A balance's draft shield has a lower handle on each side, and a small finger-operated slide in it couples the handle to the glass door above. The handle is a plastic shell on an upright steel plate, whose outer face is the datum. At the slide's middle, the shell's front wall lies 19.1 mm out on its inside and 21.8 mm out on its outside, and it slants by 20°. Slots in the shell's top and in a rib below guide the slide; they are 7.9 mm wide at the plate, narrow to 7.3 mm and end 16.5 mm out. The button moves in a window 7.9 mm wide and 8.6 mm tall, which stops the slide at both ends. The plate has two 2 mm detent holes, one 5 mm above the other, for a 3 mm ball pushed by a spring 2.6 mm across and 13.4 mm long when fitted. The door's arm begins 10 mm above the upper hole, with a 7.6 mm wide slot in a 2.5 mm thick floor. Handle and door may be 1.5 mm out of line when they meet. Coupled, the slide drags up to 3 N. 6,000 a year.

Acetal slides on steel and plastic without grease, and moulding puts slide, button and spring housing in one piece.

The body is a strip 7 mm wide and 3 mm thick behind the front wall. Raised, it reaches 4 mm into the door's arm; lowered by 5 mm, it clears the arm by 1 mm. Its top corners are cut back 2 mm at 45°, so it finds the slot in spite of the 1.5 mm offset.

The button is 7 x 3.6 mm and stands about 3.7 mm proud of the slanted wall at its middle, enough for a fingertip.

Behind the strip, a 6.4 mm boss with a 3.2 mm bore holds spring and ball and ends 0.3 mm from the plate. A 2.2 mm web, 24.5 mm tall, ends at the same distance. When a finger pushes the button off centre, the web meets the plate and keeps the slide from cocking.

The part in CadQuery (millimetres):

```python
"""Latch.

x points outward from the strip's front face; the steel plate's outer face lies at x = -16.5.
z = 0 is the middle of button and bore, level with the upper detent hole when the latch is raised.
HANDLE_X (the steel plate's outer face), HANDLE_TOP, LATCH_X, LATCH_Z, LATCH_FOOT and DETENT_FLOOR
are places in the whole balance.
"""

import cadquery as cq

DRAFT = 1
HANDLE_X = 104
HANDLE_TOP = 94
LATCH_X = 120.5
LATCH_Z = 85
LATCH_W = 7
LATCH_T = 3
BUTTON_H, BUTTON_OUT = 3.6, 9
LATCH_FOOT = 68.5
DETENT_BORE = 3.2
DETENT_FLOOR = 119.5
OVERRUN = 1.5  # the handles run on past shut, so that they close a door in spite of their play
LATCH_LEAD = OVERRUN + 0.5  # a latch finds its door with the handles at their stop


def side(x):
    return cq.Workplane("YZ", origin=(x, 0, 0))


half = LATCH_W / 2
foot = LATCH_FOOT - LATCH_Z
plate = (
    side(0)
    .polyline([
        (half, foot),
        (half, 14 - LATCH_LEAD),
        (half - LATCH_LEAD, 14),
        (-half + LATCH_LEAD, 14),
        (-half, 14 - LATCH_LEAD),
        (-half, foot),
    ])
    .close()
    .extrude(-LATCH_T)
)

button_outline = cq.Sketch().rect(LATCH_W, BUTTON_H).vertices().fillet(0.6)
button = side(0).placeSketch(button_outline).extrude(BUTTON_OUT, taper=0.6)

mouth = HANDLE_X + 0.3 - LATCH_X
boss = side(-LATCH_T).circle(6.4 / 2).extrude(mouth + LATCH_T, taper=DRAFT)

web_top = HANDLE_TOP - 1 - LATCH_Z
web = (  # meets the steel plate, so that the latch can't cock
    side(-LATCH_T)
    .moveTo(0, (foot + web_top) / 2)
    .rect(2.2, web_top - foot)
    .extrude(mouth + LATCH_T, taper=0.6)
)

detent = side(mouth).circle(DETENT_BORE / 2).extrude(DETENT_FLOOR - LATCH_X - mouth, taper=0.6)

result = plate.union(button).union(boss).union(web).cut(detent)
```
